A hand lever for a fuse switch: pulled forward and down through 46 degrees, it draws out a fuse carrier by two links. Shut positions in mm from board face (d), lower end (z), middle (x).

- Bearings: bore 9.2 at d 22.5, z 63, x ±15.2 to ±19. They open forwards through gates from z 58.2 to 65. The lever must lift out when fully open, and only about there.
- Links: bore 7 at d 14.5, z 94.5; plates from x ±22 to ±24.4. They need 300 N together; the hand may give 120 N. Pins with 4 mm shanks, pressed into the lever, keep the links on.
- Fully open, each link lies over the lever. Its front eye, 14.4 across and reaching in to x ±19.2, must stop where the lever has d 46.5, z 131.3 when shut. Each link has a 3.5 mm hole, at d 33.2, z 100.3 when shut, and a groove in its inner face that leads a stud 0.9 mm high to it.
- Switch body between the flanks: x ±19.2 at d 14, ±18.9 at d 71. The switch's outer walls beside the arms, up to z 88: x ±22.4. Neighbouring devices: x ±24.75. Front cover below the grip: d 72.5.
- Spring pips on the body at d 63.3, z 161.5 should hold it shut. Fixed pips on the fuse carrier, 3.8 across and reaching x ±20, steady it when open; they then lie where the lever has d 32.8, z 145.8 when shut.
- Indoor; 40,000 a year.

The body fills the middle and neighbours stand about 5.5 mm further out, so the lever is a stirrup: two thin arms joined by a bar at the top. The bar is 102 mm above the pivot and the link's pull passes 31.3 mm from it, so near shut the hand needs 300 x 31.3 / 102 = 92 N.

I mould it in PA6-GF30 V0. The core leaves rearwards between the arms and a slide forms each outside. The journals stand in the core's way, so the front half of the mould reaches in below the bar and forms their front sides. Beside the link eye an arm is about 2.3 x 20 mm; 46 N at 70 mm bends it with 21 MPa. Pockets lighten the wider parts.

Each 9 mm journal has a flat 1.8 mm from its centre. It lies level at 46 degrees, where the journal is 6.3 mm high and passes the 6.8 mm gate.

A recess takes the folded link, and a round nest at its end stops the front eye. Holes of 3.5 mm receive the spring pips, and reliefs inside the arms take the fixed ones. A low stud on each arm clicks into the link when open.

The model, in build123d:

```python
"""Handle, drawn shut. The origin is the brief's, with y = -d; side outlines are (d, z), front outlines (x, z)."""

from math import asin, degrees, radians, sqrt, tan
from build123d import *

WIDTH = 49.5
HEIGHT = 174.5
PLAY = 0.2
DRAFT = 0.5
LEAN = tan(radians(DRAFT))
FRONT = Plane.XZ
SIDE = Plane(origin=(0, 0, 0), x_dir=(0, -1, 0), z_dir=(-1, 0, 0))
FLANK = 19.2
BAR_GROOVE_Z = [162.1 + 2.7 * i for i in range(4)]
PIVOT = (22.5, 63)
HUB_R = 6
SWING = 46
JOURNAL, JOURNAL_FLAT, JOURNAL_END = 9, 1.8, 15.5
REAR_EYE, FRONT_EYE, EYE_R, EYE_BORE = (14.5, 94.5), (63.2, 93.2), 7.2, 7
LINK_BACK_R = 56
ARM_EDGE = [(39.8, 130.5), (28, 107.5), (27, 88)]
ARM_IN, ARM_STEP, ARM_OUT, BAR_D = 19, 21.9, 24.2, (74, 84)
TRUNNION_END = 23.6
LINK_HOLE, SHUT_HOLE, OPEN_HOLE, DETENT = (33.2, 100.3), (63.3, 161.5), (32.8, 145.8), 3.5
PIN_SHANK = 4
PIN_TIGHT = 0.04
STUD_RISE = 0.9
PIP_TOP = 20


def mirrored(half):
    """A symmetric run of points from its right half."""
    return [(-p[0], *p[1:]) for p in half[::-1]] + half


def rect(u0, u1, v0, v1, r=0):
    return [(u0, v0, r), (u1, v0, r), (u1, v1, r), (u0, v1, r)]


def about(u, v, wide, high, r=0):
    return rect(u - wide / 2, u + wide / 2, v - high / 2, v + high / 2, r)


def disc(u, v, across):
    r = across / 2
    return [(u + r, v), (u, v + r, u - r, v), (u, v - r, u + r, v)]


def turned(point, centre, angle):
    return tuple((Vector(point) - centre).rotate(Axis.Z, angle) + centre)[:2]


def outline(points):
    """A face through corners (u, v), rounded corners (u, v, r) or arcs (through u, v, to u, v)."""
    with BuildSketch() as sketch:
        with BuildLine():
            if all(len(p) < 4 for p in points):
                FilletPolyline([p[:2] for p in points], radius=[sum(p[2:]) for p in points], close=True)
            else:
                for a, b in zip(points, points[1:] + points[:1]):
                    if len(b) == 4:
                        ThreePointArc(a[-2:], b[:2], b[2:])
                    elif a[-2:] != b:
                        Line(a[-2:], b)
        make_face()
    face = sketch.face()
    return face if face.normal_at().Z > 0 else -face


def pad(points, start, end, mode=Mode.ADD, on=FRONT, draft=DRAFT, pair=False):
    """Extrudes an outline from start to end, narrowing by the draft; pair repeats it on the other side."""
    solid = Solid.extrude(outline(points), (0, 0, abs(end - start)))
    if draft:
        solid = solid.draft(solid.faces().filter_by(Plane.XY, reverse=True), Plane.XY, draft)
    solid = on.offset(start) * (solid if end > start else solid.mirror(Plane.XY))
    return solid if mode == Mode.PRIVATE else add([solid, solid.mirror(Plane.YZ)] if pair else solid, mode=mode)


def pocket(points, mouth, floor, **how):
    return pad(points, mouth, floor, Mode.SUBTRACT, **how)


def across(points, mode, half=WIDTH):
    """Extrudes a side outline from flank to flank."""
    return pad(points, -half, half, mode, SIDE, 0)


def flank(x, d):
    """The drafted left flank that lies x from the middle at depth d."""
    return Plane(origin=(-x - d * LEAN, 0, 0), x_dir=(LEAN, -1, 0), z_dir=(-1, -LEAN, 0))


LINK_L = (Vector(FRONT_EYE) - REAR_EYE).length
OPEN_EYE = turned(REAR_EYE, PIVOT, -SWING)
FOLD = SWING + degrees(asin((FRONT_EYE[1] - OPEN_EYE[1]) / LINK_L) - asin((FRONT_EYE[1] - REAR_EYE[1]) / LINK_L))
NEST, STUD = (turned(p, REAR_EYE, FOLD) for p in (FRONT_EYE, LINK_HOLE))


def trunnions(place, root):
    """Moulded studs carry the links; the pins in their bores only keep the links on"""
    pad(disc(*place, EYE_BORE - 0.15), root, TRUNNION_END, on=SIDE, pair=True)
    pocket(disc(*place, PIN_SHANK - PIN_TIGHT), TRUNNION_END, ARM_IN, on=SIDE, draft=0, pair=True)


BAR = [(BAR_D[0], 172.6), (BAR_D[1] - 0.5, 172.3), (BAR_D[1], 171.8), (BAR_D[1], 160.5), (79.5, 158), (77.5, 160.7)]


def link_edge(radius, side, grow=0):
    """Start, middle and end of the arc that touches both eyes above (side 1) or below (side -1)."""
    a, b, reach = Vector(REAR_EYE), Vector(FRONT_EYE), radius - side * EYE_R
    centre = (a + b) / 2 + (b - a).normalized().rotate(Axis.Z, -90) * sqrt(reach**2 - LINK_L**2 / 4)
    return [tuple(centre + (p - centre).normalized() * (radius + grow))[:2] for p in (a, (a + b) / 2, b)]


def between_arms():
    """The drafted room between the arms, with the reliefs in which the carrier's pips run"""
    d, z = OPEN_HOLE
    with BuildPart() as room:
        pad(mirrored([(ARM_IN + (BAR_D[1] - depth) * LEAN, -depth) for depth in (-HEIGHT, BAR_D[0] - 1)]), 0, 2 * HEIGHT, on=Plane.XY, draft=0)
        pad([(0, z + 2), (d + 0.7, z + 2), (d + 11.8, z - 3.9, d + 19.5, z - 11), (0, z - 11)], -2, 0, on=flank(PIP_TOP + 0.3, d), draft=0, pair=True)
    return room.part


FLAT_HALF = sqrt((JOURNAL / 2) ** 2 - JOURNAL_FLAT**2)
JOURNAL_ARC = [turned(Vector(p) + PIVOT, PIVOT, SWING) for p in ((FLAT_HALF, JOURNAL_FLAT), (0, -JOURNAL / 2), (-FLAT_HALF, JOURNAL_FLAT))]

d, z = PIVOT
with BuildPart() as handle:
    pad([*BAR, (69, 153, 66, 146), (63.8, 137), (67, 130.7), (65.7, 129.4), (58.6, 136.3), (50, 137.6), ARM_EDGE[0], (*ARM_EDGE[1], *ARM_EDGE[2]),
         (d + HUB_R, z), (d, z - HUB_R, d - 5.7, z - 1.9), (8.5, 84), (7, 96, 8.8, 109), (13.6, 130, 24, 148), (46, 163.7, *BAR[0])], ARM_IN, ARM_OUT, on=SIDE, pair=True)
    # Recess in which the link lies when open, its front eye being the stop, and two lightening pockets
    back = [turned(p, REAR_EYE, FOLD) for p in link_edge(LINK_BACK_R, 1, PLAY)]
    for points in (rect(0, 50, 50, 108.6), [back[0], (*back[1], *back[2]), (50, 100)]):
        pocket(points, ARM_OUT, ARM_STEP, on=SIDE, draft=0, pair=True)
    pocket(disc(*NEST, 2 * EYE_R + 0.08), ARM_OUT, ARM_IN, on=SIDE, pair=True)
    for points in ([(72, 169.8), (54, 165, 40, 158.3), (38.3, 155.5, 39.8, 152.5), (59, 139.9), (60.7, 139.5, 62, 140.6), (66, 152, 73.8, 161.5), (75, 166, 72, 169.8)],
                   [(33.5, 151.8), (31.7, 152.2, 30, 151), (21, 139, 16.2, 126.5), (17.4, 124.2, 20, 124.8), (32, 134.2, 47, 140.2), (51, 140.2)]):
        pocket(points, ARM_OUT, ARM_STEP - 0.5, on=SIDE, draft=0, pair=True)
    add(between_arms(), mode=Mode.SUBTRACT)
    across([*BAR, (BAR_D[0], 160.8)], Mode.ADD, ARM_IN)
    pocket(rect(-FLANK + 1, FLANK - 1, 162.6, 170.2, 1), BAR_D[0], BAR_D[1] - 2.7)
    for groove in BAR_GROOVE_Z:
        pocket(about(0, groove, 38, 1.3, 0.5), BAR_D[1], BAR_D[1] - 0.5, draft=20)
    for place in (SHUT_HOLE, OPEN_HOLE):
        pocket(disc(*place, DETENT), ARM_OUT, ARM_IN, on=SIDE, draft=0, pair=True)
    trunnions(REAR_EYE, ARM_STEP)
    a, b, c = JOURNAL_ARC
    pad([a, (*b, *c)], ARM_STEP - 1, JOURNAL_END, on=SIDE, draft=0, pair=True)
    pocket(disc(d + 1, z - 1, 2.5), ARM_STEP, FLANK + 0.5, on=SIDE, pair=True)
    pad(disc(*STUD, DETENT), ARM_STEP, ARM_STEP + STUD_RISE, on=SIDE, draft=45, pair=True)
    pocket([(60, 135.7), (64.9, 130.9), (65.5, 131.5), (60.6, 136.3)], ARM_OUT, ARM_OUT - 1, on=SIDE, pair=True)

result = handle.part
```
